- One piece must lock two hinge pins, which end side by side in a V-shaped recess of a cast boss, against turning and sliding.
- Datum: the recess's flat back, its middle line, and the height of the pins' axes.
- Each pin has a flat underneath, 21 mm below its axis, lying 15 to 54 mm out from the back.
- Each flat ends in a shoulder. The two shoulder planes start 22.8 mm either side of the middle at the back, and open outward at 36° each.
- The recess's floor is 55 mm below the axes.
- The back has two M12 threads, 12 mm either side of the middle and 37.5 mm below the axes.
- Bush friction can twist each pin with 0.7 kNm, half of it at this end.
- It must come off with hand tools after years in wet dirt. 750 a year.

The two shoulder planes draw the outline: a wedge 45 mm long, 45 mm wide at the back and 110 mm in front. I keep it 0.25 mm off each shoulder, square to that face, so it drops in between the pins and still holds them endways.

Between flats and floor there are 34 mm. A 30 mm plate leaves 1.5 mm under the flats and 2.5 mm above the floor, enough for the casting's tolerance. It also leaves 8 mm of steel above and below the two 13.5 mm screw holes, which run through the full length to the back.

A pin that turns its flat's inner edge down presses that edge on the keeper, 19.7 mm off the pin's axis, with about 18 kN. The outer edge overhangs the keeper's front. Turned that way, the flat bears on the rounded front corner with a lever of only 14 mm, and 0.35 kNm makes 25 kN. That is no task for a special steel, so it is cut from S355 plate and drilled. The front corners are rounded to 5 mm.

The screws alone wouldn't hold it. Both pins together can press it down with 50 kN, 44 mm out from the back, which makes 2.2 kNm. Two M12 screws of grade 10.9, tightened to 60 kN each and 15 mm above the lower edge, hold at most 1.8 kNm against tipping, and at a friction of 0.15 only 18 kN against sliding. So a steel strip, 85 mm long, 15 mm wide and 2.5 mm thick, is welded under its front edge and rests on the floor. The push comes down within the strip's width, and 50 kN on its 1275 mm² make 39 N/mm², which the cast steel bears easily. With their inner edges down, the pins press with 36 kN about 18 mm out from the back. The strip takes 22 kN of that and leaves the screws 14 kN.

The floor is as cast, so the gap is measured at each boss and the strip's thickness matched to it. Within 0.5 mm is near enough, as the screw holes let the keeper settle on the floor by 0.75 mm before the screws are tightened. A spare keeper needs its strip matched in the same way.

The model, in CadQuery, with the strip at its nominal thickness:

```python
"""Keeper. Screwed down on the back of the recess; it stands under the flats and between the shoulders of two pivot pins.

x = 0 is the recess's back, y = 0 its middle line; z = 0 is the plate's underside, 52.5 below the pins' axes."""

from math import cos, radians, sin
import cadquery as cq

TINES = 5
PITCH = 360 / TINES
PIN_SHOULDER = 128.5
RECESS_X = 250
KEEPER_L, KEEPER_T, KEEPER_PLAY, KEEPER_BOLTS = 45, 30, 0.25, (12, -12)
KEEPER_STRIP = (15, 85, 2.5)  # welded under the front edge, it rests on the recess's floor; its thickness is matched to each casting

HALF_PITCH = PITCH / 2


def recess_half(x, w):
    """Half the width of the V between two pivot lugs."""
    return (x * sin(radians(HALF_PITCH)) - w) / cos(radians(HALF_PITCH))


near, far = (recess_half(x, PIN_SHOULDER + KEEPER_PLAY) for x in (RECESS_X, RECESS_X + KEEPER_L))

strip = (
    cq.Workplane("XY")
    .box(*KEEPER_STRIP, centered=(False, True, False))
    .translate((KEEPER_L - KEEPER_STRIP[0], 0, -KEEPER_STRIP[2]))
)

keeper = (
    cq.Workplane("XY")
    .polyline([(0, -near), (KEEPER_L, -far), (KEEPER_L, far), (0, near)])
    .close()
    .extrude(KEEPER_T)
    .edges("|Z and >X")
    .fillet(5)
    .union(strip)
    .faces(">X")
    .workplane(origin=(KEEPER_L, 0, KEEPER_T / 2))
    .pushPoints([(y, 0) for y in KEEPER_BOLTS])
    .hole(13.5)
)

result = keeper
```
